- Closes the encoder chamber at the rear of a servo motor and comes off for service.
- Datum: gasket face, z = 0, positive outward.
- Chamber end: a cross 128.8 wide with arms about 79 wide and webs about 126 apart; the cover should not overhang it.
- Four M4 threads, 10 deep, on a 133 circle, at 60° from horizontal and every 90°.
- Flat nitrile gasket, 1 mm thick, to be squeezed to 0.8 all round, also midway between screws.
- Nothing inside comes nearer than 8 mm to the gasket face.
- Room behind: 40 mm.
- Coolant splash and oil mist; frame up to 100 °C.
- 6,000 a year.

Sealing decides this part. With only four screws, a thin lid would lift between them and let the gasket go slack, so the rim is 5 mm thick. The middle needs no such stiffness. There the wall drops to 3 mm and is raised into a shallow dome, which is stiffer than a flat sheet of that thickness.

Two thicknesses and a dome in one piece suit a pressure die casting in A380, and 6,000 a year pays for the die. The outline is a cross 127 wide, 0.9 mm inside the chamber's edge on each side, so nothing overhangs. The sides have 5° of draft and a rounded edge.

The gasket face gets 0.5 mm of stock and is milled flat. The four 4.5 mm holes are drilled, and the outside is painted against coolant.

The model, in CadQuery:

```python
"""Encoder cover."""

import math
import cadquery as cq

SIZE = 130
ARM_WIDTH = 80
WEB_RADIUS = 63.5
CAST_STOCK = 0.5
FORGE_DRAFT = 5
M4_HOLE = 4.5
COVER_CIRCLE = 133
COVER_ANGLE = 60
COVER_INSET, COVER_THICKNESS, COVER_WALL, COVER_DOME, COVER_RISE = 1.5, 5, 3, 98, 3.5  # the thick rim keeps the gasket squeezed between the screws


def polar(radius, angle):
    return radius * math.cos(math.radians(angle)), radius * math.sin(math.radians(angle))


def turned(point, angle):
    """A corner (x, y) turned about the origin."""
    c, s = polar(1, angle)
    return point[0] * c - point[1] * s, point[0] * s + point[1] * c


def section(*corners):
    """A round piece, from half its section through corners (radius, z)."""
    return cq.Workplane("XZ").polyline(corners).close().revolve(360, (0, 0, 0), (0, 1, 0))


def cross_outline(inset=0, outer=1.5, inner=2):
    """The cover's outline: a cross SIZE wide with arms ARM_WIDTH wide, drawn in by the inset on every side."""
    half, arm = SIZE / 2 - inset, ARM_WIDTH / 2 - inset
    web = (WEB_RADIUS - inset) * math.sqrt(2) - arm
    corners = [turned(c, a) for a in range(0, 360, 90) for c in ((half, -arm), (half, arm), (web, arm), (arm, web))]
    return (
        cq.Sketch()
        .polygon(corners + corners[:1])
        .vertices("not (>X or <X or >Y or <Y)")
        .fillet(inner)
        .reset()
        .vertices(">X or <X or >Y or <Y")
        .fillet(outer)
        .reset()
    )


def cover_casting():
    """As it leaves the die, parted at the gasket face."""
    dome, top = COVER_DOME / 2, COVER_WALL + COVER_RISE
    plate = (
        cq.Workplane("XY", origin=(0, 0, -CAST_STOCK))
        .placeSketch(cross_outline(COVER_INSET, 3))
        .extrude(COVER_THICKNESS + CAST_STOCK, taper=FORGE_DRAFT)
        .faces(">Z")
        .edges()
        .fillet(1)
    )
    raised = (
        section((0, 1), (dome + COVER_RISE + 1, 1), (dome + COVER_RISE + 1, COVER_THICKNESS), (dome + COVER_RISE - 1, COVER_THICKNESS), (dome - 1, top), (0, top))
        .edges(cq.selectors.RadiusNthSelector(1))
        .fillet(2)
        .edges(">Z")
        .fillet(4)
    )
    hollow = (
        section((0, -CAST_STOCK), (dome + 1.5, -CAST_STOCK), (dome - 2.5, COVER_RISE), (0, COVER_RISE))
        .edges(">Z")
        .fillet(2)
    )
    return plate.union(raised).cut(hollow)


stock = cq.Workplane("XY").box(2 * SIZE, 2 * SIZE, 2 * CAST_STOCK).translate((0, 0, -CAST_STOCK))

result = (
    cover_casting()
    .cut(stock)
    .polarArray(COVER_CIRCLE / 2, COVER_ANGLE, 360, 4)
    .circle(M4_HOLE / 2)
    .cutThruAll()
)
```
